At the tail of a belt conveyor a frame plate 214 mm deep is bolted to the end of a side channel only 108 mm deep, and the right-hand joint needs a brace under the channel, 300 a year. Measured from the joint and the channel's mid-height, the channel's bottom face is 54 mm down with 11 mm holes 76.2 and 228.6 mm toward the bed, and the frame plate's end face has an 11 mm hole 129 mm down and reaches to 160 mm; all these holes lie 22.2 mm outside the frame's inner face, and two bolts already join plate and channel 24 mm above and below mid-height. A leg 203 mm beyond the joint pushes up with 1,220 N, which tries to open the joint at the bottom.

The leg's push makes 1,220 × 0.203 = 248 N m at the joint. The two existing bolts are 48 mm apart, so the lower one would have to hold about 5,200 N. A third bolt 129 mm down lies 153 mm from the top one, and the force falls to about 1,600 N. The gusset's task is to bring that force back into the channel.

It is a short channel, 305 mm long and 106 mm high, which fills the step between the bed's underside and the frame plate's. The top flange takes two bolts into the bed, 152 mm apart, and the end flange takes the low bolt. A bottom flange stiffens the web's free edge. All three turn outward, 41 mm wide, so the bolts are reached from outside and the inner face stays flush with the frame.

S235 sheet of 3.04 mm is laser-cut and folded three times, which needs no tooling. The web also has one 11 mm hole.

CAD program (build123d, mm):

```python
"""Right tail gusset."""

from build123d import *

INCH = 25.4
GAUGE = 3.04  # 11 gauge
BEND = 2 * GAUGE  # outside radius
RELIEF = 1.5  # a bend stops this far short of a corner
HOLE_M10 = 11
CHANNEL_H = 108
BOTTOM_V = -CHANNEL_H / 2
FLANGE_W = 1.625 * INCH
BOLT_OUT = 0.875 * INCH  # the line of the holes in all flanges
LEDGE_BOLTS = (3 * INCH, 9 * INCH)  # from each end of the bed
END_L = 12 * INCH
SOLE_V = -160  # underside of the end plates
LOW_HOLE_V = -129
GUSSET_WEB_HOLE = (-43, -117)
ABOUT_X, ABOUT_Y = (0, 90, 0), (90, 0, 0)


def flange(start, end, height, t=GAUGE, past=(0, 0), angle=90):
    """A bend and its leg. The web lies on z = 0 to the left of the edge from start to end; stood upright, the leg rises to height, and it runs past the bend's two ends."""
    start, end = Vector(start), Vector(end)
    along, length = (end - start).normalized(), (end - start).length
    section = Plane(origin=end, x_dir=along.cross(Vector(0, 0, 1)), z_dir=-along)
    knee = Pos(0, 2 * t) * Rot(0, 0, angle - 90)
    with BuildPart() as bent:
        with BuildSketch(section):
            with Locations((0, 2 * t)):
                Circle(2 * t)
                Circle(t, mode=Mode.SUBTRACT)
            Rectangle(2 * t, 2 * t, align=Align.MIN, mode=Mode.INTERSECT)
            with Locations(knee):
                Rectangle(3 * t, 3 * t, align=Align.MIN, mode=Mode.SUBTRACT)
        extrude(amount=length)
        with BuildSketch(section.offset(-past[1])):
            with Locations(knee * Pos(t, 0)):
                Rectangle(t, height - 2 * t, align=Align.MIN)
        extrude(amount=length + sum(past))
    return bent.part


def panel(x0, x1, y0, y1, corner=0):
    """A rectangle between these edges, its corners cut off where two bends meet."""
    with BuildSketch() as face:
        with Locations((x0, y0)):
            Rectangle(x1 - x0, y1 - y0, align=Align.MIN)
        if corner:
            chamfer(face.vertices(), corner)
    return face.sketch


def pins(d, length, points, rotation=(0, 0, 0)):
    """Cylinders about these points: the holes through flanges."""
    with BuildPart() as rods:
        with Locations(*points):
            Cylinder(d / 2, length, rotation=rotation)
    return rods.part


def flange_holes(along, v):
    """Bolt holes in a frame flange whose outer face lies at height v."""
    return pins(HOLE_M10, 2 * BEND, [(y, v, BOLT_OUT) for y in along], ABOUT_Y)


def end_holes(y, heights):
    """Bolt holes in an end flange whose outer face lies at y."""
    return pins(HOLE_M10, 2 * BEND, [(y, v, BOLT_OUT) for v in heights], ABOUT_X)


def tail_gusset():
    """A short channel under the bed that braces the frame plate."""
    top, sole = BOTTOM_V - BEND, SOLE_V + BEND
    with BuildPart() as gusset:
        with BuildSketch() as web:
            add(panel(-END_L, -BEND, sole, top))
            chamfer(web.vertices().group_by(Axis.X)[-1], RELIEF)
            with Locations(GUSSET_WEB_HOLE):
                Circle(HOLE_M10 / 2, mode=Mode.SUBTRACT)
        extrude(amount=GAUGE)
        add(flange((-END_L, sole), (-BEND - RELIEF, sole), FLANGE_W, past=(0, BEND + RELIEF)))
        add(flange((-BEND - RELIEF, top), (-END_L, top), FLANGE_W, past=(BEND + RELIEF, 0)))
        add(flange((-BEND, sole + RELIEF), (-BEND, top - RELIEF), FLANGE_W, past=(GAUGE + 1, GAUGE + 1)))
        add(flange_holes([-y for y in LEDGE_BOLTS], BOTTOM_V), mode=Mode.SUBTRACT)
        add(end_holes(0, [LOW_HOLE_V]), mode=Mode.SUBTRACT)
    return gusset.part


part = tail_gusset()

with BuildPart() as other:
    add(part)
    mirror(about=Plane.YZ, mode=Mode.REPLACE)

result = other.part
```
